A round 5 mm cable leaves a motor through a notch in the side wall of its aluminium end cap. Design what protects it there and closes the notch.

Heights are measured from the stator's end face, which closes the notch's open side once the cap is on. The notch is 7.4 mm wide at that face, narrows slightly upward and is 10.5 mm high. The wall is 2 mm thick. Behind it lies a flat space 11 mm wide and 11.7 mm high, and a coil insulator stands 1.3 mm further in. The cable's middle is 7 mm up.

The motor gets warm and there may be traces of oil. No opening wider than 2.5 mm may remain. The piece goes on before the cap and must stay put afterwards without any fastener. 3,000 a year.

The notch has one open side, so the piece can stand on the stator while the cap comes down over it. After that the stator's face shuts it in, and it needs no fastener.

I mould it in NBR, which stands oil and grips the cable. In section it is an H lying on its side: a 2 mm web that fills the notch, with a 1.2 mm lip outside the wall and another inside. The inner lip just clears the insulator. Both lips are 10 mm wide and 11.5 mm high, so they overlap the notch by 1.3 mm at each side at its foot and by 1 mm at the top. That hides the gap and stops the cable from pulling the rubber through.

The bore is 4.5 mm for the 5 mm cable. A taper of half a degree lets the piece leave its mould.

CAD program (CadQuery, mm):

```python
"""Grommet."""

import math
import cadquery as cq

FRAME = 60
DRAFT, CORE_DRAFT = 1, 3  # die castings lean
STOCK = 0.5  # machining stock of the castings
CABLE_Z = 7
NOTCH_W, NOTCH_DEPTH, NOTCH_WALL, GROMMET_W, GROMMET_H, GROMMET_LIP = 7.4, 10.5, 2, 10, 11.5, 1.2
GROMMET_BORE = 4.5


def tan(angle):
    return math.tan(math.radians(angle))


def rear_cap_wall():
    """The leaning wall of the rear cap around the grommet, with its notch."""
    top = GROMMET_H + STOCK
    lean = (top + STOCK) * tan(DRAFT)
    outside, inside = -FRAME / 2, NOTCH_WALL - FRAME / 2
    notch = (
        cq.Workplane("XY", origin=(-FRAME / 2, 0, -STOCK))
        .rect(4 * NOTCH_WALL, NOTCH_W)
        .extrude(NOTCH_DEPTH + STOCK, taper=CORE_DRAFT / 2)
    )
    return (
        cq.Workplane("XZ")
        .polyline([(outside, -STOCK), (inside, -STOCK), (inside + lean, top), (outside + lean, top)])
        .close()
        .extrude(GROMMET_W, both=True)
        .cut(notch)
    )


bore = (
    cq.Workplane("YZ", origin=(-FRAME / 2, 0, CABLE_Z))
    .circle(GROMMET_BORE / 2)
    .extrude(4 * NOTCH_WALL, both=True)
)

grommet = (
    cq.Workplane("XY", origin=((NOTCH_WALL - FRAME) / 2, 0, 0))
    .rect(NOTCH_WALL + 2 * GROMMET_LIP, GROMMET_W)
    .extrude(GROMMET_H, taper=DRAFT / 2)
    .cut(rear_cap_wall())
    .cut(bore)
)

result = grommet
```
